Design the upright of a small slewing crane. Heights are from the top of the flange it is welded to.

- At 964 mm a fork for the boom is welded on top, with a 25 mm hole over the middle of the tube; the boom's pivot is at 1,028 mm.
- In front, two 8 mm lugs, 68 mm over their outer faces, run from the flange to 99 mm. They hold the foot of the ram that lifts the boom.
- Behind, a winch plate is welded on from 676 mm up. Four M8 screws come 3.4 mm through it, 16 mm either side of centre, at 690 and 780 mm.
- Two light handle sleeves are welded to the left and rear faces.
- An M4 screw holds a keeper chain on the right face, 12 mm behind centre, at 483 mm.

At rated load the pivot pulls 24 kN upwards and 5.3 kN forwards. There must be no yielding at 125 percent. It is galvanized inside and out and stands in the rain. 1,000 a year.

Flat faces suit everything that is welded on, so this is a square tube. The lugs measure 68 mm over their faces, which makes 70 mm the natural width.

Bending is worst just above the lugs: 5.3 kN x 0.93 m = 4.9 kN·m. With a 5 mm wall the section has 24.9 cm³, so that is about 197 MPa, plus 19 MPa of direct pull. At 125 percent it comes to 270 MPa, which S355 carries and S235 would not.

The tube is sawn to 964 mm and drilled. Four 10 mm holes in the rear wall clear the tips of the winch screws and vent the lap behind the plate. A 12 mm hole in the right wall, centred 14 mm from the foot, is sawn out to the foot as a slot, which lets out zinc and later rain. The hole alone would have its lower edge 8 mm above the closed flange, and that depth of water would stay in the tube. The weld to the flange stops at each side of the slot and doesn't cross it. The M4 hole for the keeper chain is drilled and tapped in the same wall after galvanizing, as zinc would fill its thread.

The model, in FreeCAD:

```python
"""Mast, its foot at z = 0 and its front towards -Y.

FLANGE_TOP, MAST_TOP, WINCH_PLATE_Z and KEEPER_Z are heights above the ground,
which lies 292 mm below the foot.
"""

import FreeCAD as App
import Part
from FreeCAD import Vector

FLANGE_TOP = 292
MAST = 70
MAST_TOP = 1256
MAST_WALL, WEEP_Z = 5, 14  # rain and zinc run out at the mast's foot
WINCH_PLATE_Z = 968
WINCH_SCREWS = [(x, z) for x in (-16, 16) for z in (14, 104)]  # from the plate's lower edge
WINCH_RELIEF = 10
KEEPER_Y = 12
KEEPER_Z = 775
KEEPER_THREAD = 4
VENT = 12  # width of the slot at the mast's foot; its round end is centred at WEEP_Z


def make_rounded_bar(w, h, length, radius):
    bar = Part.makeBox(w, h, length, Vector(-w / 2, -h / 2, 0))
    upright = [e for e in bar.Edges if abs(e.tangentAt(e.FirstParameter).z) > 0.9]
    return bar.makeFillet(radius, upright)


def make_box_tube(w, h, wall, length):
    outer = make_rounded_bar(w, h, length, 1.5 * wall)
    inner = make_rounded_bar(w - 2 * wall, h - 2 * wall, length, 0.5 * wall)
    return outer.cut(inner)


winch_holes = [
    Part.makeCylinder(
        WINCH_RELIEF / 2,
        2 * MAST_WALL,
        Vector(x, MAST / 2, WINCH_PLATE_Z - FLANGE_TOP + z),
        Vector(0, -1, 0),
    )
    for x, z in WINCH_SCREWS
]
keeper_hole = Part.makeCylinder(
    KEEPER_THREAD / 2,
    2 * MAST_WALL,
    Vector(MAST / 2, KEEPER_Y, KEEPER_Z - FLANGE_TOP),
    Vector(-1, 0, 0),
)

# its lower half falls below the foot, so that it is open there
x, r = MAST / 2, VENT / 2
lower_left, lower_right = Vector(x, -r, -WEEP_Z), Vector(x, r, -WEEP_Z)
upper_left, upper_right = Vector(x, -r, WEEP_Z), Vector(x, r, WEEP_Z)
slot_outline = Part.Wire(
    [
        Part.LineSegment(lower_right, upper_right).toShape(),
        Part.Arc(upper_right, Vector(x, 0, WEEP_Z + r), upper_left).toShape(),
        Part.LineSegment(upper_left, lower_left).toShape(),
        Part.Arc(lower_left, Vector(x, 0, -WEEP_Z - r), lower_right).toShape(),
    ]
)
weep_slot = Part.Face(slot_outline).extrude(Vector(-2 * MAST_WALL, 0, 0))

mast = make_box_tube(MAST, MAST, MAST_WALL, MAST_TOP - FLANGE_TOP)
for opening in winch_holes + [keeper_hole, weep_slot]:
    mast = mast.cut(opening)

result = mast
Part.show(result)
```
